The fingers of a small claw must stay parallel as they close. Each finger hangs on a crank, and beside the crank runs a pair of links, one on each face of the finger. Please design the link; a year's claws take eight.

From the pivot on the claw's plate, the pivot on the finger is 29.5 away, the same as the crank's length. Both pivots are M3 screws, with heads 5.6 across and nuts 5.5 across flats. The other finger's links turn about a pivot 10 away, and with the jaws shut the two lie side by side. When the servo stalls on a prop, each link is pulled with about 40 N; pushing a prop open from inside reverses that. Slack at the pivots shows at the fingertips.

A link with a pivot at each end carries only pull and push along its length, so a thin strip is enough. It is 2 mm 5052, laser-cut flat and anodised black.

The strip is 3.2 wide: 40 / (3.2 × 2) = 6 MPa in tension. Pushed, it would buckle only at about 1,000 N.

The eyes are 7.6 in diameter. They support the whole nut, 6.35 over its corners, and leave 2.4 to the neighbouring link, whose pivot is 10 away. Fillets of 1.5 lead the strip into the eyes.

What matters is the holes. Their distance has to match the crank's 29.5, or the finger turns as it closes. Both are reamed to 3.05 after cutting. An M3 screw measures 2.87 to 2.98 over its thread, which leaves 0.07 to 0.18, so the thickest screws in the box go here.

CAD program (build123d, mm):

```python
"""Guide link."""

from functools import cache
from build123d import *

T = 2
CRANK_L = 29.5
LINK_W = 3.2
LINK_EYE = 7.6
PIVOT_HOLE = 3.05


@cache
def make_guide_link():
    with BuildPart() as link:
        with BuildSketch() as plan:
            Rectangle(CRANK_L, LINK_W, align=(Align.MIN, Align.CENTER))
            with Locations((0, 0), (CRANK_L, 0)):
                Circle(LINK_EYE / 2)
            fillet([v for v in plan.vertices() if abs(abs(v.Y) - LINK_W / 2) < 1e-3], 1.5)
            with Locations((0, 0), (CRANK_L, 0)):
                Circle(PIVOT_HOLE / 2, mode=Mode.SUBTRACT)
        extrude(amount=T)
    return link.part


result = make_guide_link()
```
